The rotor blades and hub of a 40 mm axial fan are wanted, 56,000 a year. Depths are in mm from the fan's outlet face; air enters at 28 and leaves at 0.

The housing's bore is 37.2 across at the outlet and widens evenly to 37.8 at the inlet. The fixed motor base ends 6.5 deep, and the vanes beside it 5 deep. A steel rotor cup, 19 across, turns inside your part. It reaches from 8 to 25.1 deep, closed toward the inlet, and is your only support. Nothing may project from the inlet.

It runs continuously at 9,200 rpm, clockwise seen from the outlet, in air that enters at up to 40 °C, and should move about 7 l/s in free air. It must be V-0, and smooth-running enough for ball bearings.

At 56,000 a year a mould without slides is worth designing for. Each of the five blades spans less than 60° of its 72° share, so none overlaps the next and two mould halves can part along the blades' middles. The material is PBT with 30% glass, V-0, stiff and steady in warm air.

The diameter is 36.4 mm, which leaves about 0.5 to 0.65 mm at the tips. The blades are 1.2 mm thick. The hub is about 22 mm, 0.6 of the diameter, as the steel cup inside it demands. It starts 7.5 mm deep, 1 mm clear of the motor's base, and its rounded nose stays 1.5 mm inside the inlet.

The cup is glued in over its whole length. The bore is 19.05 mm at its floor and opens by 0.6° for the mould, so the floor end centres the cup. A gate in the middle of the nose fills all blades alike, which helps balance. The glue's play can still leave the impeller 0.025 mm off centre, so it is balanced together with the cup once the glue has set. Airflow is to be measured.

The part in FreeCAD (millimetres):

```python
"""Impeller. z = 0 is the fan's outlet face; depths from it are negative z."""

from math import radians, tan

import FreeCAD as App
import Part
from FreeCAD import Vector

FAN_H = 28
HUB_D = 22
DRAFT = 0.6
HUB_WALL = 1.4
HUB_DRAFT = 1
IMPELLER_D, IMPELLER_TOP, IMPELLER_NOSE, BLADES, BLADE_T = 36.4, -7.5, -26.5, 5, 1.2
LEADING_Z, TRAILING_Z, CHORD_RATIO, CAMBER = -23, -9.5, 0.5, 0.8
CUP_D, GLUE_PLAY = 19, 0.05  # the motor's rotor cup, bonded into the impeller over its whole length


def drafted(d, top, bottom, draft):
    """A round of diameter d at its top that widens downward by the draft, or narrows if that is negative."""
    height = top - bottom
    return Part.makeCone(d / 2 + height * tan(radians(draft)), d / 2, height, Vector(0, 0, bottom))


def camber_line(radius):
    """A blade's leading edge, middle and trailing edge on the plane x = radius."""
    half = CHORD_RATIO * radius
    return (
        Vector(radius, -half, LEADING_Z),
        Vector(radius, 0, (LEADING_Z + TRAILING_Z) / 2 - CAMBER),
        Vector(radius, half, TRAILING_Z),
    )


def camber_arc(radius):
    """The camber line drawn as an arc on its plane."""
    return Part.Arc(*camber_line(radius)).toShape()


def around(shape):
    """The shape once for each blade."""
    return [shape.rotated(Vector(0, 0, 0), Vector(0, 0, 1), i * 360 / BLADES) for i in range(BLADES)]


def under_blades():
    """The room between each blade's middle and the inlet: the hub tapers one way inside it and the other way outside."""
    land, ramp = 0.8, 1
    sections = []
    for radius in (HUB_D / 2 - 2.5, IMPELLER_D / 2 + 4):
        lead, middle, trail = camber_line(radius)
        sides = Part.makePolygon([
            trail,
            Vector(radius, trail.y + land, TRAILING_Z),
            Vector(radius, trail.y + land + ramp, LEADING_Z),
            lead,
        ])
        sections.append(Part.Wire([camber_arc(radius)] + sides.Edges))
    return around(Part.makeLoft(sections, True, True))


floor = IMPELLER_NOSE + HUB_WALL
blade_sections = [
    Part.Wire([camber_arc(radius)]).makeOffset2D(BLADE_T / 2).Wires[0]
    for radius in (HUB_D / 2 - 2.5, IMPELLER_D / 2 + 1)
]
blade = Part.makeLoft(blade_sections, True, True).common(
    Part.makeCylinder(IMPELLER_D / 2, FAN_H, Vector(0, 0, 0), Vector(0, 0, -1))
)

nose = drafted(HUB_D, TRAILING_Z + 1, IMPELLER_NOSE, -HUB_DRAFT)
nose = nose.makeFillet(1.5, [e for e in nose.Edges if e.BoundBox.ZMax < IMPELLER_NOSE + 0.1])
bore_r = (CUP_D + GLUE_PLAY) / 2
bore = Part.makeCone(bore_r, bore_r + FAN_H * tan(radians(DRAFT)), FAN_H, Vector(0, 0, floor))
impeller = (
    drafted(HUB_D, IMPELLER_TOP, LEADING_Z, HUB_DRAFT)
    .cut(under_blades())
    .fuse(nose)
    .fuse(around(blade))
    .cut(bore)
)

result = impeller
Part.show(result)
```
